Design the link between a vertical leg and the sloping side rail of a conveyor, past the edge of its returning belt. Datum is the middle of the leg's top at the frame's inner face; x runs toward the low end. The leg is a 40 × 40 mm profile lying wholly inward of that face, with an M8 core thread 20 mm inward. The rail, a channel 44 mm inside and open inward, falls at 38° toward +x; its web is 12.5 mm outward and bears two M6 × 16 studs with 7.5 mm collars at x 0, heights 94.9 and 69.5. The belt's edge runs 10 mm inward of the face; its underside is 23.5 mm up at x 0 and falls at 35° toward +x. A small guide needs an M4 thread in the part, at x −14, 30 mm inward. The leg carries up to 300 N; 150 are made a year.

Three offsets meet here: into the rail, past the belt's edge and under the belt. One milled piece of 6061-T6, anodised, holds them true to each other.

A key 12.5 mm thick and 43.6 mm across fits inside the rail, with 2 mm chamfers for its bends, so the studs don't carry the load in shear alone. Below it a neck 5 mm thick and 40 wide passes the belt's edge with 5 mm to spare. The leg's axis is 17.5 mm from the neck's middle: 300 × 17.5 = 5,250 N·mm on 167 mm³ gives 31 MPa.

The foot is 8 mm thick and covers the leg's top, with a countersunk hole for the M8 screw. Its corner toward the low end is bevelled by 9 × 6.5 mm; left square, it would come within about 1 mm of the belt.

The stud nuts sit in pockets 16 mm wide and 10 deep, so nothing stands out toward the belt. Countersinks on the outer face take the stud collars.

CAD program (build123d, mm):

```python
"""Near leg bracket. Its key fits inside the incline rail, its neck passes the belt's edge, and its foot reaches under the belt onto the leg.

The origin is the middle of the leg's top at the frame's inner face; y points up and z outward."""

from math import cos, radians, sin
from build123d import *

CLEAR = {3: 3.4, 4: 4.5, 5: 5.5, 6: 6.6, 8: 9}
SUNK_HEAD = 2.24  # ISO 10642: the head, in thread diameters
SHEET = 1.5  # thickness of the wall that lies against the rail's outside
SLOPE = 38
BELT_Z = 92
WALL_Y, PLATE_IN = 276, 260
PLATE_OUT = WALL_Y - SHEET
PLATE_T = PLATE_OUT - PLATE_IN
MEMBER_PITCH = 20
RAIL_H = 48
RAIL_T = 2
MEMBER_DROP = RAIL_H / 2
TONGUE_PLAY = 0.2
TONGUE_CHAMFER = 2
TONGUE_H, TONGUE_T = RAIL_H - 2 * (RAIL_T + TONGUE_PLAY), PLATE_T - RAIL_T
PLATE_TOP = TONGUE_H / 2 - MEMBER_DROP
PLATE_LOW = -TONGUE_H / 2 - MEMBER_DROP
COLLAR_SINK = 10
LEG_X, LEG_W, LEG_Z = -285, 40, (70, 202)  # the leg ends under the returning belt, and this bracket goes on to the rail
NECK_T, FOOT_T, FOOT_BEVEL, NUT_POCKET = 5, 8, (9, 6.5), (16, 10)  # leg bracket
RETURN_SCREW = (-14, -30)


def on_bracket(x, h):
    """Where the incline's level h passes over the leg, counted from the middle of its top."""
    return x, BELT_Z - LEG_Z[1] + (h - (LEG_X + x) * sin(radians(SLOPE))) / cos(radians(SLOPE))


def section_at(y):
    """A level plane at height y, with x and z as its axes; it faces down."""
    return Plane.XZ.offset(-y)


SCREW_H = (MEMBER_PITCH / 2 - MEMBER_DROP, -MEMBER_PITCH / 2 - MEMBER_DROP)
BRACKET_HOLES = [on_bracket(0, h) for h in SCREW_H]


def drill(face, points, d, depth=SHEET):
    """Holes from a plane along its normal, or against it if the depth is negative."""
    with BuildSketch(face) as holes:
        with Locations(*points):
            Circle(d / 2)
    extrude(holes.sketch, depth, dir=face.z_dir, mode=Mode.SUBTRACT)


half = LEG_W / 2
top = [on_bracket(half, PLATE_TOP), on_bracket(-half, PLATE_TOP)]
with BuildPart() as bracket:
    with BuildSketch():
        Polygon((-half, 0), (half, 0), *top, align=None)
    extrude(amount=-NECK_T)
    with BuildSketch():  # key
        Polygon(on_bracket(-half, PLATE_LOW), on_bracket(half, PLATE_LOW), *top, align=None)
    extrude(amount=TONGUE_T)
    chamfer(bracket.edges().group_by(Axis.Z)[-1].filter_by(Axis.Y, reverse=True), TONGUE_CHAMFER)
    with BuildSketch():  # foot
        Polygon((-half, 0), (half, 0), (half, FOOT_T - FOOT_BEVEL[1]), (half - FOOT_BEVEL[0], FOOT_T), (-half, FOOT_T), align=None)
    extrude(amount=-LEG_W)
    with Locations(*((*hole, TONGUE_T) for hole in BRACKET_HOLES)):
        CounterSinkHole(CLEAR[6] / 2, COLLAR_SINK / 2, NECK_T + TONGUE_T, 90)
    drill(Plane.XY.offset(-NECK_T), BRACKET_HOLES, *NUT_POCKET)
    with Locations(Location((0, FOOT_T, -half), (-90, 0, 0))):
        CounterSinkHole(CLEAR[8] / 2, SUNK_HEAD * 8 / 2, FOOT_T, 90)
    drill(section_at(FOOT_T), [RETURN_SCREW], 4, FOOT_T)

result = bracket.part
```
